Please design the label that warns technicians not to run a tower server without its air baffle. It sits on the baffle's roof and is read from above once the access panel is off.

The roof there is flat, polished PC-ABS. Taking the front left corner of the clean field as datum, the field runs 75 mm to the right and 63 mm to the rear. A rounded edge bounds it in front, shallow mould marks at the sides and a second label behind. The closed panel lies 1 mm above the roof and must not touch the label.

Air in the server is at 10 to 70 °C. The baffle is handled at every service, so expect fingers on the edges. The label is placed by hand. Artwork comes separately. We need 50,000 a year.

The warning has to stay flat and legible on warm plastic that people handle. Paper would tear and take up moisture, so I use polyester film with an adhesive back.

The size comes from the field. At 69 × 61 mm the label gives the text most of the 75 × 63 mm available. That leaves 6 mm across and 2 mm lengthwise for placing it by hand. The lengthwise margin is the tight one, so the label should be set against a simple stop or template.

Film and adhesive together are 0.2 mm thick, which leaves 0.8 mm under the closed panel.

The outline is a plain rectangle with 1 mm corner radii, because a sharp corner is the first place a finger lifts. A steel-rule die cuts this shape in one stroke, and at 50,000 a year the die costs next to nothing per label.

CAD program (CadQuery, mm):

```python
"""Caution label. The origin is the centre of its adhesive face, not the corner of the field; x runs right, y to the rear, z up."""

import cadquery as cq

FILM, LABEL_R = 0.2, 1
CAUTION_LABEL = (69, 61)

result = (
    cq.Workplane("XY")
    .rect(*CAUTION_LABEL)
    .extrude(FILM)
    .edges("|Z")
    .fillet(LABEL_R)
)
```
